Floor of a six-rotor sprayer's frame; 300 a year. Datum: machine centre. Arms lie every 60° from +X; r runs along an arm, t across.

- Arm sleeves: M4 at r 70 and 110 (0°, 180°) or 90 and 130 (others), 4 mm dowels at r 90 or 110, all t ±27.5. Each arm puts 3.1 kN into the plate.
- Leg brackets, diagonal arms: M4 at r 198, t ±27.5; 63 mm wide, r 184 to 210.
- Canopy rim, sealed by foam: quarter outline (0,181), (66,174), (142,98), (142,74), (134,57), (134,0), corners R20.
- 3 mm screws: board (±42,-34), (±42,26); clips (±116.2,±99.8); mast (150,-71), (150,-51); lead clamp (±38,152).
- Openings: 58 x 18 slot (0,152); 14 mm (104,-61), (-100,57), (-117,68); 6.5 mm (±112,±62), same signs; 5 mm (0,-150).

Spray from below.

The plate works in its own plane, so a flat sheet is enough. I use 2.5 mm 6061-T6, laser cut and anodised against spray. Two dowels share an arm's 3.1 kN: 1,550 N on 4 x 2.5 mm is 155 MPa in bearing, against a yield of about 276.

The outline follows the canopy's rim, so the foam has a floor all round. Only where something stands outside the rim does the plate reach further: a 68 mm wide tab under each leg bracket, out to r 212, and a small one for the mast. The tabs run into the rim with 3 mm fillets, because the legs' load crosses those corners.

Screw holes are 4.5 and 3.4 mm, with room to align. The twelve dowel holes are 4.1 mm and drilled in a jig, as they locate the arms and carry their load. The slot and the 14 mm holes stay bare, to be lined with grommets.

The part in build123d (millimetres):

```python
"""Lower plate."""

import math
from build123d import *

ARMS = range(6)
SIDE_ARMS = (0, 3)
CORNER_ARMS = (1, 2, 4, 5)
ARM_Z = 521
SIDE_FOLD_R, CORNER_FOLD_R = 378, 398
FOLD_R = [SIDE_FOLD_R if k in SIDE_ARMS else CORNER_FOLD_R for k in ARMS]
CLEAR, CLOSE = {3: 3.4, 4: 4.5, 5: 5.5, 6: 6.6}, {3: 3.1, 4: 4.1}  # holes that pass a screw, and holes that locate on a screw or dowel
PLATE_T = 2.5
SLEEVE_H = 46
SLEEVE_X = 2
SLEEVE_SCREW_X = (8, 48)
SCREW_Y = 27.5
SLEEVE_PIN_X = 28
DOWEL_D = 4
FLOOR_Z = ARM_Z - SLEEVE_H / 2
LEAD_SLOT = (58, 18)
LEAD_SLOT_Y = 152
LEAD_CLAMP_FOOT = 38
WIRE_HOLE = 14
WIRE_HOLES = [(104, -61), (-100, 57), (-117, 68)]
AERIALS = [(112, 62), (-112, -62)]
SMA_HOLE = 6.5
BREATHER_XY = (0, -150)
BREATHER_HOLE = 5
GASKET_GAP = 1
SPACER_X = 42
SPACER_Y = (-34, 26)
CANOPY_Z = FLOOR_Z + GASKET_GAP
CANOPY_WALL = 2
CANOPY_DRAFT = 3
CANOPY_CORNER = 20
CANOPY_PLAN = [(0, 181), (66, 174), (142, 98), (142, 74), (134, 57), (134, 0)]
CANOPY_SCREW_ALONG = 88
CANOPY_SCREW_UP = 16
CLIP_HOLE = 15
SPAR_TO_FOLD = 318
LEG_R = 198
MAST_FOOT = (150, -61)
MAST_SCREW_Y = 10
MAST_TAB = (11, 24)
SIGNS = (-1, 1)
CORNERS = [(1, 1), (-1, 1), (-1, -1), (1, -1)]


def sin(degrees):
    return math.sin(math.radians(degrees))


def cos(degrees):
    return math.cos(math.radians(degrees))


def tan(degrees):
    return math.tan(math.radians(degrees))


def at(frame, x=0.0, y=0.0, z=0.0):
    """A point of a frame, in the frame's parent."""
    return (frame * Pos(x, y, z)).position


def way(frame, x=0.0, y=0.0, z=0.0):
    """A direction of a frame, in the frame's parent."""
    return (at(frame, x, y, z) - frame.position).normalized()


def facing(origin, z_dir, x_dir=None):
    return Plane(origin=origin, x_dir=x_dir, z_dir=z_dir).location


def all_round(quarter):
    """An outline from its quarter, which runs from the Y axis to the X axis."""
    half = quarter[:-1] + [(x, -y) for x, y in quarter[-2::-1]]
    return half + [(-x, y) for x, y in half[-2:0:-1]]


def section(points, plane=Plane.XY, radius=0.0):
    """A polygon on a plane, its corners rounded."""
    with BuildSketch(plane) as outline:
        with BuildLine():
            Polyline(*points, close=True)
        make_face()
        if radius:
            corners = [v for v in outline.vertices() if not straight_at(points, (v.X, v.Y))]
            fillet(corners, radius)
    return outline.sketch


def straight_at(points, point):
    k = min(range(len(points)), key=lambda i: math.dist(points[i], point))
    a, b, c = points[k - 1], points[k], points[(k + 1) % len(points)]
    return abs(math.dist(a, b) + math.dist(b, c) - math.dist(a, c)) < 1e-6


SPAR = [Rot(0, 0, 60 * k) * Pos(0, 0, ARM_Z) for k in ARMS]


def in_corner(v, sx, sy):
    return Vector(sx * v.X, sy * v.Y, v.Z)


def canopy_plan(inset, z=0.0):
    with BuildSketch(Plane.XY.offset(z)) as plan:
        add(section(all_round(CANOPY_PLAN), radius=CANOPY_CORNER))
        if inset:
            offset(amount=-inset)
    return plan.sketch


def canopy_screw_frames():
    """Where the four screws meet the outside of the skirt: Z outward, X level."""
    a, b = Vector(*CANOPY_PLAN[1]), Vector(*CANOPY_PLAN[2])
    along = (b - a).normalized()
    out = Vector(-along.Y, along.X, 0)
    point = a + along * CANOPY_SCREW_ALONG - out * (CANOPY_SCREW_UP * tan(CANOPY_DRAFT)) + Vector(0, 0, CANOPY_Z + CANOPY_SCREW_UP)
    normal = out * cos(CANOPY_DRAFT) + Vector(0, 0, sin(CANOPY_DRAFT))
    return [facing(in_corner(point, *c), in_corner(normal, *c), Vector(0, 0, 1).cross(in_corner(out, *c))) for c in CORNERS]


CANOPY_SCREWS = canopy_screw_frames()
CLIP_UP = (CANOPY_SCREWS[0] * Pos(0, 0, -CANOPY_WALL)).position.Z - FLOOR_Z
CLIP = [facing(at(f, 0, -CLIP_UP / cos(CANOPY_DRAFT), -CANOPY_WALL), (0, 0, 1), way(f, 1).cross(Vector(0, 0, 1))) for f in CANOPY_SCREWS]


def spar_xy(k, r, t):
    point = at(SPAR[k], r, t)
    return point.X, point.Y


SLEEVE_HOLES = [spar_xy(k, FOLD_R[k] - SPAR_TO_FOLD + SLEEVE_X + x, s * SCREW_Y) for k in ARMS for x in SLEEVE_SCREW_X for s in SIGNS]
BRACKET_HOLES = [spar_xy(k, LEG_R, s * SCREW_Y) for k in CORNER_ARMS for s in SIGNS]
DOWEL_HOLES = [spar_xy(k, FOLD_R[k] - SPAR_TO_FOLD + SLEEVE_X + SLEEVE_PIN_X, s * SCREW_Y) for k in ARMS for s in SIGNS]
SPACER_HOLES = [(s * SPACER_X, y) for y in SPACER_Y for s in SIGNS]
CLIP_HOLES = [tuple(at(f, -CLIP_HOLE))[:2] for f in CLIP]
MAST_HOLES = [(MAST_FOOT[0], MAST_FOOT[1] + s * MAST_SCREW_Y) for s in SIGNS]
SADDLE_HOLES = [(s * LEAD_CLAMP_FOOT, LEAD_SLOT_Y) for s in SIGNS]


def lower_plate_blank():
    """The floor reaches out under the canopy's rim, with a tab under each leg bracket and one for the mast."""
    (x, y), (beyond, half) = MAST_FOOT, MAST_TAB
    tabs = [section([spar_xy(k, r, t) for r, t in ((140, -34), (212, -34), (212, 34), (140, 34))], radius=4) for k in CORNER_ARMS]
    tabs.append(section([(120, y - half), (x + beyond, y - half), (x + beyond, y + half), (120, y + half)], radius=4))
    rim = canopy_plan(0).wire()
    with BuildSketch() as blank:
        add([Face(rim), *tabs])
        fillet([v for v in blank.vertices() if rim.distance_to(v) < 0.01 and any(tab.wire().distance_to(v) < 0.01 for tab in tabs)], 3)
        with Locations((0, LEAD_SLOT_Y)):
            SlotOverall(*LEAD_SLOT, mode=Mode.SUBTRACT)
        for holes, d in ((SLEEVE_HOLES + BRACKET_HOLES, CLEAR[4]), (SPACER_HOLES + CLIP_HOLES + MAST_HOLES + SADDLE_HOLES, CLEAR[3]), (WIRE_HOLES, WIRE_HOLE), (AERIALS, SMA_HOLE),
                         ([BREATHER_XY], BREATHER_HOLE)):
            with Locations(*holes):
                Circle(d / 2, mode=Mode.SUBTRACT)
    return blank.sketch


blank = lower_plate_blank()

with BuildPart() as plate:
    extrude(blank, PLATE_T, (0, 0, 1))
    with Locations(*DOWEL_HOLES):
        Hole(CLOSE[DOWEL_D] / 2)

result = plate.part
```
